Two identical short shafts in a palletizing robot's wrist each pass the flange drive between a bevel gear and a spur gear, at up to 1,680 rpm and 43 N m. Measured from the bevel gears' apex, the bevel gear has a 16 mm bore and its back at 42 mm, with a 1 mm shim pack behind it that sets its backlash; two ball bearings of 20 × 42 × 12 mm lie at 48 to 60 and 128 to 140; and the spur gear, of 20 mm bore, takes 140 to 170. Both gears are keyed and also held with retaining compound, everything runs in grease, and 240 are needed a year.

The thinnest place decides the steel. At the bevel gear the shaft is 16 mm with a 3 mm key slot. Counting only the 13 mm core that is left, 43 N m gives about 100 MPa in shear. The gear also overhangs its bearing: at their mean radius of 21 mm, which lies 21 mm from the apex, its teeth push with 2,040 N, and at the slot's end, 18 mm further on, that bends the core with 37 N m, or about 170 MPa. Together the two come to about 240 MPa, a third of the 750 MPa at which quenched and tempered 42CrMo4 yields. The bending also reverses with every turn, so the shaft must stand it in fatigue: on the full 16 mm it is 92 MPa and the torsion 53 MPa, which the slot raises about 3 and 1.8 times, together to some 320 MPa. The steel endures about 450 MPa in rotating bending, so it carries both without any hardening after machining.

From there the steps climb and fall again: 15.95 mm for the bevel gear, 20.012 for the first bearing, 25 in the middle, 20.012 for the second bearing, 19.95 for the spur gear. The 25 mm length gives both bearings a shoulder and keeps them 68 mm apart. The gear seats are 0.05 mm under size to leave a film for the compound. The shoulder at 43 mm carries the shim pack.

The key slots are 5 mm wide by 18 long and 6 by 20. All seats are ground in one holding, so that the gears run true to the bearings.

CAD program (CadQuery, mm):

```python
"""Cross shaft. z from the middle of the wrist; a bevel gear on one end, a spur gear on the other."""

import cadquery as cq

LEAD = 0.8  # lead-in chamfer of seats and shaft ends
BOND = 0.05
RING_FIT = 0.012
KEYS = {16: (5, 5, 3), 20: (6, 6, 3.5), 24: (8, 7, 4), 25: (8, 7, 4), 38: (10, 8, 5), 46: (8, 7, 4), 52: (8, 7, 4)}  # DIN 6885: wide, high, deep in the shaft
GEAR_SHIM = 1
SHAFT_KEYS = {"outer rear": (52, 37, 62), "outer front": (46, -72, -50), "inner rear": (25, 1, 17), "inner front": (16, -39, -21), "cross bevel": (16, 21, 39), "cross spur": (20, 146, 166),
              "pitch input": (25, -71, -43)}  # shaft, from, to
SMALL_BEVEL = (2.5, 20, 11, 42, 32)
SPUR_Y = (152, 170)
CASE_FLOOR = 140
SHAFT_BEARING = (20, 42, 12)
SHAFT_BEARING_Y = (48, 128)


def step(d, z0, z1):
    return cq.Workplane("XY", origin=(0, 0, z0)).circle(d / 2).extrude(z1 - z0)


def key_shape(d, z0, z1):
    wide, high, deep = KEYS[d]
    return cq.Workplane("YZ", origin=(d / 2 - deep, 0, (z0 + z1) / 2)).slot2D(z1 - z0, wide, 90).extrude(high)


inner, outer = SHAFT_BEARING_Y[0] + SHAFT_BEARING[2], SHAFT_BEARING_Y[1]
shoulder = SMALL_BEVEL[3] + GEAR_SHIM

bevel_seat = 16 - BOND
bearing_seat = 20 + RING_FIT
shoulder_lead = min(LEAD, (bearing_seat - bevel_seat) / 2 / 3)  # at most a third of the shoulder's height

result = (
    step(bevel_seat, 19, shoulder).faces("<Z").edges().chamfer(LEAD)
    .union(step(bearing_seat, shoulder, inner).faces("<Z").edges().chamfer(shoulder_lead))
    .union(step(25, inner, outer).faces("<Z or >Z").edges().chamfer(LEAD))
    .union(step(bearing_seat, outer, CASE_FLOOR))
    .union(step(20 - BOND, CASE_FLOOR, SPUR_Y[1]).faces(">Z").edges().chamfer(LEAD))
    .cut(key_shape(*SHAFT_KEYS["cross bevel"]))
    .cut(key_shape(*SHAFT_KEYS["cross spur"]))
)
```
